Behind an optical filter, parallel light has to be focused on the end of a fibre bundle. Design the holder that keeps lens and bundle in line.

Distances run from the shoulder on which the holder's front end stops:

- The light enters through an 11 mm aperture in that shoulder.
- The holder sits in a moulded bore, 16.1 mm at the shoulder, widening to 16.4 mm at its mouth, 12.8 mm away. An M3 set screw presses on it from below at 4.3 mm.
- The lens is plano-convex, 12.7 mm in diameter, 3.5 mm thick, with its curved side toward the light. Its focus lies about 23 mm behind the flat side.
- The bundle ends in a steel ferrule, 8 mm in diameter and 26 mm long, which is plugged in late in assembly and must stay removable.

Stray light must not reach the fibres by reflection. A halogen lamp warms the area. We build 1,000 a year.

Focus and alignment decide this part, and both come from turning: seats on one axis, and shoulders that set the distances without adjustment.

It is 6061 aluminium, anodised black against reflections, 15.96 mm in diameter and 41 mm long. The lens is bonded in a 12.8 mm seat, 4 mm deep, so its 3.5 mm thickness lies inside the end. The ferrule stops on a second shoulder at 27 mm, which is 23 mm behind the lens's flat side, in its focus.

Between them an 11 mm bore narrows through a cone to 6.5 mm. The step to the 8.05 mm ferrule seat is the stop, and it also shades the ferrule's rim.

The seat is 14 mm long, enough to guide the ferrule straight, and its mouth is chamfered for plugging in. A threaded hole halfway along takes an M3 set screw, so the bundle can be taken out again.

CAD program (FreeCAD, mm):

```python
"""Condenser tube. Its two shoulders set the ferrule's face in the lens's focus."""

import FreeCAD as App
import Part
from FreeCAD import Vector

CONDENSER_D = 12.7
CONDENSER_SEAT = 4
CONDENSER_FOCUS = 23
FERRULE_D = 8
FERRULE_SEAT = 14
FERRULE_STOP = 6.5
TUBE_D, TUBE_BORE, TUBE_BORE_L, TUBE_L = 16, 11, 22, CONDENSER_SEAT + CONDENSER_FOCUS + FERRULE_SEAT
TUBE_FIT, TUBE_SEAT_D, FERRULE_BORE = TUBE_D - 0.04, CONDENSER_D + 0.1, FERRULE_D + 0.05


def spun(profile):
    """Revolves (radius, z) corners about z."""
    points = [Vector(x, 0, z) for x, z in profile]
    face = Part.Face(Part.makePolygon(points + points[:1]))
    return face.revolve(Vector(0, 0, 0), Vector(0, 0, 1), 360)


lens, bore, stop, ferrule = TUBE_SEAT_D / 2, TUBE_BORE / 2, FERRULE_STOP / 2, FERRULE_BORE / 2
focus, r = CONDENSER_SEAT + CONDENSER_FOCUS, TUBE_FIT / 2
tube = spun([(lens, 0), (lens, CONDENSER_SEAT), (bore, CONDENSER_SEAT), (bore, TUBE_BORE_L), (stop, TUBE_BORE_L + 0.6 * (bore - stop)), (stop, focus), (ferrule, focus),
             (ferrule, TUBE_L - 0.4), (ferrule + 0.4, TUBE_L), (r - 0.4, TUBE_L), (r, TUBE_L - 0.4), (r, 0.4), (r - 0.4, 0)])
tube = tube.cut(Part.makeCylinder(3 / 2, TUBE_D, Vector(0, 0, TUBE_L - FERRULE_SEAT / 2), Vector(0, -1, 0)))

result = tube
Part.show(result)
```
